The right-angle reducer that drives a robot's lift has to stand at the height of its shaft. Two like feet carry it, one under each side.

- Reducer: a 64 mm cube with its shaft through the middle. The underside has four M6 threads, 24 mm either side of the middle in both directions.
- The shaft's axis is 110 mm above the floor; the chassis plate's top is at 40 mm.
- Screws come up through the 10 mm chassis plate, and each foot is under two threads that lie 48 mm apart, across the shaft.
- The belts' peak pull puts 48 N·m on the reducer about its shaft.
- The reducer must be able to float until the shaft is through, and is then bolted down.
- Needed: 200 a year.

Height is the one size that matters. The cube's underside is at 110 − 32 = 78 mm and the plate at 40, so the foot is 38 high, faced top and bottom to bring the shaft into line.

The rest is a length of 6061 flat bar, sawn to 64 to match the cube. It is 16 wide, which puts its outer side flush with the reducer and leaves 4.7 mm of wall beside each hole. The two holes are plain 6.6 mm clearance holes, so the reducer can shift a little on loose screws while the shaft is slid in.

The 48 N·m acts on screws 48 mm apart, a couple of 1,000 N, or 500 N a foot. On some 950 mm² of aluminium that is trivial, so neither steel nor any lightening is worth the work.

CAD program (FreeCAD, mm):

```python
"""Lift gear foot. It stands on z = 0, the chassis plate's top, 40 above the floor; x runs across the shaft."""

import FreeCAD as App
import Part
from FreeCAD import Vector

Z = Vector(0, 0, 1)
SIDES = (1, -1)
CLEARANCE = {3: 3.4, 4: 4.5, 5: 5.5, 6: 6.6, 8: 9}

CHASSIS_Z = (30, 40)
LIFT_Z = 110
LIFT_GEAR = 64

p = Part.makeBox(LIFT_GEAR, 16, LIFT_Z - LIFT_GEAR / 2 - CHASSIS_Z[1], Vector(-LIFT_GEAR / 2, -8, 0))
for s in SIDES:
    p = p.cut(Part.makeCylinder(CLEARANCE[6] / 2, 40, Vector(s * 24, 0, 0), Z))

result = p
Part.show(result)
```
